On the crown of a patrol robot stands a lidar, 1.1 m above the ground, in all weathers. This part carries it, hides its leads and keeps water out of them.

Datum: the crown, z = 0, on the lidar's axis; mm.
- Below: four M5 threads on a 60 square, for screws with heads 8.5 across, and a 40 opening for the leads. The seat on the crown is bedded in sealant, and each screw goes in with medium thread-locker.
- Leads: up to 6 across, with a bend radius of 21; they leave the lidar downward.
- Above: the lidar, 103 across and 0.83 kg, comes screwed to a disc 104 across and 10 thick. The disc has dimples in its edge at half its thickness, at 150 and 195 degrees from ahead, anticlockwise seen from above, by which it is to be locked.
- The lidar's base is smooth for 19 above its foot; above that it must see all round.
- It must lift off upward once unlocked.
- Twenty are made each year.

Everything here is round and concentric, so it is turned from 6061-T6 and then drilled. Paint protects the outside.

I stack the heights from below. A 6 mm floor takes the four screws and the 40 mm opening. The bore above it is 98 wide, which clears the screw heads. It leaves 35 mm of height for the leads to bend at their 21 mm radius.

At z 41 a 3 mm ledge carries the disc, in a bore of 104.2. The lidar's foot is then at z 51, and the rim ends at z 70, exactly where its view begins.

A groove 107.8 across and 4 wide, at z 62, holds a 3 mm O-ring against the smooth base. The gap there is 2.4 mm, so the ring is squeezed by a fifth. Two M5 holes at z 46 take the set screws. At 122 across, the wall is 8.9 mm thick there, enough for their threads, and still 7.1 mm behind the groove. The set screws pass the wall below the ring, so their thread-locker must keep the rain out too; it is renewed each time the lidar is put back.

The model, in build123d:

```python
"""Pedestal."""

import math
from build123d import *

MAST_X = -88


def outline(corners, grow=0):
    """A flat face through corners (u, v, radius), grown all round by grow."""
    points = [Vector(u, v) for u, v, _ in corners]
    turn = math.copysign(1, sum(a.cross(b).Z for a, b in zip(points, points[1:] + points[:1])))
    ends, edges = [], []
    for k, (_, _, radius) in enumerate(corners):
        a, b = (points[k] - points[k - 1]).normalized(), (points[(k + 1) % len(points)] - points[k]).normalized()
        bend = math.atan2(a.cross(b).Z, a.dot(b))
        at = points[k] + Vector(a.Y + b.Y, -a.X - b.X) * (turn * grow / (1 + a.dot(b)))
        reach = (radius + grow * turn * math.copysign(1, bend)) * math.tan(abs(bend) / 2) if radius else 0
        ends.append((at - a * reach, at + b * reach, a))
    for k, (start, end, way) in enumerate(ends):
        if (start - ends[k - 1][1]).length > 1e-6:
            edges.append(Edge.make_line(ends[k - 1][1], start))
        if (end - start).length > 1e-6:
            edges.append(Edge.make_tangent_arc(start, way, end))
    face = Face(Wire(edges))
    return face if face.normal_at().Z > 0 else -face


def facing(azimuth, at=(0, 0, 0)):
    """The upright plane that faces an azimuth (0 is ahead, -90 the right side); u runs to the right and v upward."""
    a = math.radians(azimuth)
    return Plane(at, x_dir=(-math.sin(a), math.cos(a), 0), z_dir=(math.cos(a), math.sin(a), 0))


CLEAR = {3: 3.4, 4: 4.5, 5: 5.5, 6: 6.6, 8: 9}
SIDES = (-1, 1)  # right, left


def grid(x, y, across, along):
    return [(x + i * across / 2, y + j * along / 2) for i in SIDES for j in SIDES]


def holes(plane, points, d, depth=None):
    with Locations(*[plane * Pos(*point) for point in points]):
        Hole(d / 2, depth)


def lathe(profile):
    """The section through points (radius, z), ready to be revolved about z."""
    return Plane.XZ * outline([(r, z, 0) for r, z in profile])


CROWN_SCREWS, CROWN_BORE = grid(MAST_X, 0, 60, 60), 40
PEDESTAL_D, PEDESTAL_HEIGHT, PEDESTAL_FLOOR = 122, 70, 6
LIDAR_SEAT = 51
LIDAR_PLATE = 10
LOCK_SCREWS = (150, 195)  # azimuths of the set screws, at the back
LOCK_Z = LIDAR_SEAT - LIDAR_PLATE / 2
LIDAR_SEAL_AT, LIDAR_SEAL_GROOVE = 62, (107.8, 4)  # squeezes a 3 mm O-ring by a fifth
PEDESTAL_OUTSIDE = [(PEDESTAL_D / 2 - 2, PEDESTAL_HEIGHT), (PEDESTAL_D / 2, PEDESTAL_HEIGHT - 2), (PEDESTAL_D / 2, 0)]
PEDESTAL_BORE = [(52.6, PEDESTAL_HEIGHT), (52.1, PEDESTAL_HEIGHT - 0.5), (52.1, LIDAR_SEAT - LIDAR_PLATE), (49, LIDAR_SEAT - LIDAR_PLATE), (49, PEDESTAL_FLOOR),
                 (CROWN_BORE / 2, PEDESTAL_FLOOR), (CROWN_BORE / 2, 0)]
PEDESTAL_SCREWS = [(x - MAST_X, y) for x, y in CROWN_SCREWS]

with BuildPart() as pedestal:
    revolve(lathe([*PEDESTAL_OUTSIDE, *PEDESTAL_BORE[::-1]]))
    with Locations((0, 0, LIDAR_SEAL_AT)):
        Cylinder(LIDAR_SEAL_GROOVE[0] / 2, LIDAR_SEAL_GROOVE[1], mode=Mode.SUBTRACT)
    holes(Plane.XY, PEDESTAL_SCREWS, CLEAR[5], 10)
    for azimuth in LOCK_SCREWS:
        holes(facing(azimuth).offset(PEDESTAL_D / 2), [(0, LOCK_Z)], 5, 11)

result = pedestal.part
```
